The underwater unit of a trolling motor is a mild steel tube, 101.6 mm in diameter with a 6 mm wall. This part joins the upright shaft to it and lets cables through.

Heights are from the tube's axis:
- The tube has a 44.2 mm hole in its top.
- Inside, a 5 mm bolt runs lengthwise under the hole, its axis at 41.5 mm.
- The shaft is aluminium, 32 mm in diameter, with its end face at 62 mm and an M20 x 1.5 thread in its bore. It has a flat along one side, which must face aft once the shaft is screwed down; epoxy then locks the thread. A hollow M20 x 1.5 nipple, from 47.6 to 83.6 mm, ties it down.
- An O-ring of 21 x 2 mm seals the shaft's end face.
- A split collar hooks on below the shaft's end. Its lip is 3 mm thick with a 40.1 mm bore, from 58.2 to 61.2 mm, and pulls up with 48 N.
- Thrust of 356 N acts along the tube's axis.
- The joint to the tube must be watertight at 1 m depth.
- 30,000 a year.

A watertight joint to a mild steel tube is simplest as a weld all round, so the boss is S235 too, turned from thick tube and painted after welding.

It is 44 mm across, to drop into the 44.2 mm hole. Its foot ends at 44.6 mm, 0.6 mm above the bolt that passes underneath.

At the shaft's end face the thrust makes 356 N x 62 mm = 22 Nm. A socket 28 mm deep, with a 32.3 mm bore, steadies the shaft sideways, so the nipple mainly pulls it down. The wall there is 5.9 mm.

The M20 thread starts below the seat and holds 12.9 mm of the nipple. A recess 25.4 mm across and 1.5 mm deep squeezes the 2 mm O-ring by a quarter.

That is with the shaft on its seat, but its flat must also face aft, and the threads alone decide where it stops: backed off a third of a turn to bring the flat round, the shaft would rise 0.5 mm and the squeeze would be gone. So the boss, which is round, is turned in the welding jig until a gauge shaft, screwed down to the seat, stops with its flat 20 to 30 degrees past aft. The shaft's designer is asked to start the shaft's thread at the same angle to the flat as the gauge's, within 10 degrees, measured at the end face. Shafts then stop 10 to 40 degrees past aft, and differences between nipples may take off or add up to 10 more. Backing off 50 degrees lifts the shaft 0.21 mm and leaves 0.29 mm of squeeze, about a seventh of the ring's 2 mm.

The collar's groove, 40 mm in diameter and 4 mm wide, lies just below the socket's floor. Cut at socket height it would leave only 3.9 mm of wall along its whole width. Here its top corner alone still comes within 3.9 mm of the socket's corner, which is ample: in a ring that thin, 22 Nm makes about 6 MPa. It also stays 6.7 mm above the tube's top, which leaves room for the weld.

CAD program (CadQuery, mm):

```python
"""Shaft boss."""

import cadquery as cq

BOSS_D, BOSS_BORE, BOSS_FOOT, BOSS_TOP, BOSS_SEAT, BOSS_NECK = 44, 32.3, 44.6, 90, 62, 57.5
THREAD_D = 20
GLAND_D = 25.4
GLAND_H = 1.5


def turned(*profile):
    """A profile of (diameter, z), revolved about z."""
    return (
        cq.Workplane("XZ")
        .polyline([(d / 2, z) for d, z in profile])
        .close()
        .revolve(360, (0, 0, 0), (0, 1, 0))
    )


def make_ring(bore, d, h):
    return cq.Workplane("XY").circle(d / 2).circle(bore / 2).extrude(h)


def boss_socket(core, end):
    """The socket that steadies the shaft, its seat, the O-ring's gland, and the thread."""
    return [
        (BOSS_BORE, BOSS_TOP),
        (BOSS_BORE, BOSS_SEAT),
        (GLAND_D, BOSS_SEAT),
        (GLAND_D, BOSS_SEAT - GLAND_H),
        (core, BOSS_SEAT - GLAND_H),
        (core, end),
    ]


# The thread may start anywhere: a gauge shaft sets the boss's angle in the welding jig
boss = turned(
    (BOSS_D, BOSS_FOOT),
    (BOSS_D, BOSS_TOP - 1),
    (BOSS_D - 2, BOSS_TOP),
    *boss_socket(THREAD_D, BOSS_FOOT),
)
boss = boss.cut(make_ring(40, 50, 4).translate((0, 0, BOSS_NECK)))  # the lift collar hooks in here

result = boss
```
